We need a bridge that closes the magnetic circuit of an opening current transformer, 30,000 a year.

Take the plane of the two pole faces as y = 0 and the middle between them as x = 0, z = 0. The faces are 10 x 10 mm, centred at x = ±31.5. Your part floats in a plastic carrier with a room of 75.8 mm in x and 12.4 mm in z. The carrier itself can sit 0.6 mm off centre in x and 0.2 mm in z, and the faces must stay covered.

Two springs press on the back at x = ±22. They are 9 mm long when free, have 1.8 N/mm and stand on seats at y = 14.1. Each joint needs about 5 N and a flat contact. The flux is that of 2.4 V at 50 Hz in 2,000 turns. Dry, up to 60 °C.

The poles span 73 mm, and a length of 75 mm covers them with 1 mm to spare at each end. That equals the 0.4 mm of play in the carrier plus the carrier's own 0.6 mm. Across, 11.4 mm leaves 0.7 mm a side, against 0.5 + 0.2 mm.

A height of 8 mm leaves 14.1 - 8 = 6.1 mm for the springs. They are squeezed by 2.9 mm and give 5.2 N each. The section is 8 x 11.4 = 91 mm², so the flux density is 2.4 / (4.44 x 50 x 2,000 x 0.000091) = 0.06 T, which is low for steel.

The part is a stack of 38 strips of 0.3 mm grain-oriented steel. They are cropped from slit coil with the grain along the bar, as the flux runs, and bonded. The strips' edges form the contact face, which is ground flat after bonding.

CAD program (FreeCAD, mm):

```python
"""Core bar."""

import FreeCAD as App
import Part
from FreeCAD import Vector

CORE_BAR_L = 75
CORE_BAR_W = 8
CORE_BAR_STACK = 11.4
stock = 0

result = Part.makeBox(
    CORE_BAR_L,
    CORE_BAR_W + stock,
    CORE_BAR_STACK,
    Vector(-CORE_BAR_L / 2, -stock, -CORE_BAR_STACK / 2),
)
Part.show(result)
```
